The cables at a robot's waist roll in a ring-shaped space between a fixed base and a turning turret. A cover that turns with the turret must keep spatter and hands out, and come off without lifting the turret.

Heights are from the base's mounting face, radii from the waist axis, in mm.

- Turret rim: radius 213, at least from 200 to 214 high. M5 threads at height 206, at 2.5°, 55°, 110° and 165°, repeated 180° on.
- Fixed drum inside: radius 194, up to 62 high. The cover must overlap it.
- Fixed cable trough below: top at 52.
- Fixed connector box outside: from radius 222.
- Turning parts inside reach radius 206.
- Joint threads: M4 at heights 80, 110, 140 and 170, 2.5° past each seam.
- Load: own weight and knocks.
- 400 pieces a year, two per robot.

A closed ring could not be removed with the turret in place, so the cover is two equal halves. Each spans 179.6°, which leaves a gap of about 1.5 mm at each seam for rolling error.

Sheet steel, 2 mm thick, laser-cut flat and then rolled, needs no tool of its own and takes knocks. It lies on the turret's rim at radius 213 and ends at 215, 7 mm inside the connector box. From 56 to 214 mm high it overlaps the fixed drum by 6 mm and clears the trough by 4 mm.

Four 6 mm holes near the top take the M5 screws and four 5 mm holes at one end take the M4 seam screws. Both are 1 mm over the screw, since a rolled sheet never meets its threads exactly. The rims and ends are broken by 0.5 mm, as hands hold the sheet there.

CAD program (build123d, mm):

```python
"""Skirt."""

import math
from collections import namedtuple
from build123d import *

PX = (1, 0, 0)
PY = (0, 1, 0)
PZ = (0, 0, 1)
LEAD = 0.5  # lead-in chamfer
EDGE_BREAK, BREAK_TIP = 0.5, 1  # chamfer on cut edges that a hand meets, and how far beside the edge the mill's point runs
PITCH = {3: 0.5, 4: 0.7, 5: 0.8, 6: 1, 8: 1.25, 10: 1.5, 12: 1.75, 14: 2, 16: 2}
CLEAR = {3: 3.4, 4: 4.5, 5: 5.5, 6: 6.6, 8: 9, 10: 11, 12: 14, 14: 15.5, 16: 17.5}
Drill = namedtuple("Drill", "points up d depth")
Ream = namedtuple("Ream", "points up d depth")
Tap = namedtuple("Tap", "points up d depth through pitch", defaults=(False, None))
Spot = namedtuple("Spot", "points up d rise")  # spot face or counterbore
Sink = namedtuple("Sink", "points up d depth")  # blind, ending in the drill's point
Countersink = namedtuple("Countersink", "points up d")  # breaks a hole's edge
Pocket = namedtuple("Pocket", "points up length width r rise")
Round = namedtuple("Round", "points up d rise cored", defaults=(0,))  # round face or relief; cored: the opening before it is cut
Seat = namedtuple("Seat", "points up d rise cored", defaults=(0,))  # bored H7, with a lead-in; over 100 across it is finish-milled
Track = namedtuple("Track", "points up d bore r rise")  # a flat ring, milled with corners of radius r
Slit = namedtuple("Slit", "points up width length reach turn", defaults=(0,))  # sawn from the side, to its points
Groove = namedtuple("Groove", "points up d width")  # turned in a bore
Rim = namedtuple("Rim", "points up arcs")  # a face's broken edge: arcs (x, y, radius, from, to) and the straights between them, with the metal on the right


def facing(point, up):
    """The plane at a point whose normal is up."""
    return Plane(point, x_dir=PY if abs(up[0]) == 1 else PX if up[0] == 0 else PZ, z_dir=up)


def polar(r, angle):
    return r * math.cos(math.radians(angle)), r * math.sin(math.radians(angle))


def radial(r, angle, z):
    """A point on a drum, and the way out there."""
    return [(*polar(r, angle), z)], (*polar(1, angle), 0)


DISC_R = 213
SKIRT_T, SKIRT_Z, SKIRT_GAP, SKIRT_SCREW_Z = 2, (56, 214), 0.2, 206  # gap in degrees
SKIRT_ANGLES = (2.5, 55, 110, 165)
SEAM_ANGLE = 2.5
SEAM_Z = (80, 110, 140, 170)


def section(outside, bore=(), lead=0):
    """Half the section of a round piece as (radius, z), anticlockwise, with its square outer corners broken."""
    bore = bore or [(0, outside[0][1]), (0, outside[-1][1])]
    start = [(0, outside[0][1])] if bore[0][1] > outside[0][1] else []
    points = [Vector(d / 2, z) for d, z in [*start, *outside, *bore[::-1]]]
    broken = []
    for a, b, c in zip(points[-1:] + points, points, points[1:] + points[:1]):
        before, after = (b - a).normalized(), (c - b).normalized()
        size = min(lead, (b - a).length * 0.3, (c - b).length * 0.3)
        broken += [b - before * size, b + after * size] if lead and b.X and before.cross(after).Z > 0.99 else [b]
    return [(p.X, p.Y) for p in broken]


def turned(outside, bore=(), lead=0, plane=Plane.XY):
    """A solid of revolution from lists of (diameter, z)."""
    with BuildPart() as part:
        with BuildSketch(Plane.XZ):
            Polygon(*section(outside, bore, lead), align=None)
        revolve(axis=Axis.Z)
    return part.solid().moved(plane.location)


def rod(d, start, end, plane=Plane.XY):
    return Solid.make_cylinder(d / 2, end - start, plane.offset(start))


def pitch_of(tap):
    return tap.pitch or PITCH[tap.d]


def rim_edges(rim):
    """A rim's arcs and straights in order; one that turns all round is closed."""
    arcs = [Edge.make_three_point_arc(*[Vector(x, y) + Vector(polar(r, start + (end - start) * (half + k) / 4)) for k in range(3)])
            for x, y, r, start, end in rim.arcs for half in (0, 2)]
    closed = abs(round(sum(end - start for *_, start, end in rim.arcs))) == 360
    edges = []
    for arc, onward in zip(arcs, [arc @ 0 for arc in arcs[1:]] + [arcs[0] @ 0 if closed else arcs[-1] @ 1]):
        edges += [arc] if arc @ 1 == onward else [arc, Edge.make_line(arc @ 1, onward)]
    return edges


def cutter(cut):
    """The room that one machined feature leaves, with its mouth or floor at the origin."""
    if isinstance(cut, Rim):
        edges, depth = rim_edges(cut), BREAK_TIP + EDGE_BREAK
        with BuildPart() as room:
            with BuildSketch(Plane(edges[0] @ 0, x_dir=Vector(PZ).cross(edges[0] % 0), z_dir=edges[0] % 0)):
                Polygon((BREAK_TIP, -depth), (BREAK_TIP + depth + 0.5, 0.5), (BREAK_TIP - depth - 0.5, 0.5), align=None)
            sweep(path=Wire(edges))
        return room.solid()
    if isinstance(cut, Pocket):
        with BuildPart() as room:
            with BuildSketch():
                if 2 * cut.r < min(cut.length, cut.width):
                    RectangleRounded(cut.length, cut.width, cut.r)
                else:
                    SlotOverall(max(cut.length, cut.width), 2 * cut.r, rotation=90 * (cut.width > cut.length))
            extrude(amount=cut.rise + 0.5)
        return room.solid()
    if isinstance(cut, Track):
        with BuildPart() as room:
            add(rod(cut.d, 0, cut.rise + 0.5))
            Hole(cut.bore / 2)
            fillet(room.edges().group_by(Axis.Z)[0], cut.r)
        return room.solid()
    if isinstance(cut, Slit):
        return Solid.make_box(cut.length, cut.reach, cut.width, Plane((-cut.length / 2, -cut.reach, -cut.width / 2))).rotate(Axis.Z, cut.turn)
    if isinstance(cut, Groove):
        return rod(cut.d, 0, cut.width)
    if isinstance(cut, (Spot, Round)):
        return rod(cut.d, 0, cut.rise + 0.5)
    if isinstance(cut, Seat):
        return turned([(cut.d, 0), (cut.d, cut.rise - LEAD), (cut.d + 3 * LEAD, cut.rise + LEAD / 2)])
    if isinstance(cut, Sink):
        return turned([(cut.d / 4, -cut.depth - 0.225 * cut.d), (cut.d, -cut.depth), (cut.d, 0.5)])
    if isinstance(cut, Countersink):
        return turned([(cut.d / 2, -cut.d / 4), (cut.d + 1, 0.5)])
    if isinstance(cut, Tap) and not cut.through:
        core = cut.d - pitch_of(cut)
        return turned([(core, -cut.depth - 2 * pitch_of(cut)), (core, -cut.depth), (cut.d, -cut.depth), (cut.d, 0.5)])
    return rod(cut.d, -cut.depth - 0.5 * (not isinstance(cut, Ream)), 0.5)


def machine(*cuts):
    """Cuts faces, seats and holes into the piece that is being built."""
    for cut in cuts:
        tool = cutter(cut)
        add([tool.moved(facing(point, cut.up).location) for point in cut.points], mode=Mode.SUBTRACT)


def rolled(r, t, z, start, end):
    with BuildPart() as shell:
        with BuildSketch(Plane.XZ.rotated((0, 0, start))):
            with Locations((r, z[0])):
                Rectangle(t, z[1] - z[0], align=Align.MIN)
        revolve(axis=Axis.Z, revolution_arc=end - start)
    return shell.part


SKIRT_HOLE_D = CLEAR[5] + 0.5
SKIRT_TURN = 45  # a half lies so that the broken edges of its ends face along X and Y
SKIRT_ENDS = SKIRT_TURN + SKIRT_GAP, SKIRT_TURN + 180 - SKIRT_GAP
SKIRT_HOLES = [(SKIRT_TURN + angle, SKIRT_SCREW_Z, SKIRT_HOLE_D) for angle in SKIRT_ANGLES] + [(SKIRT_TURN + SEAM_ANGLE, z, CLEAR[4] + 0.5) for z in SEAM_Z]

with BuildPart() as skirt:
    add(rolled(DISC_R, SKIRT_T, SKIRT_Z, *SKIRT_ENDS))
    chamfer(skirt.edges().filter_by(lambda edge: edge.length > 2 * SKIRT_T), EDGE_BREAK)
    machine(*[Drill(*radial(DISC_R + SKIRT_T, angle, z), d, SKIRT_T) for angle, z, d in SKIRT_HOLES])

result = skirt.part
```
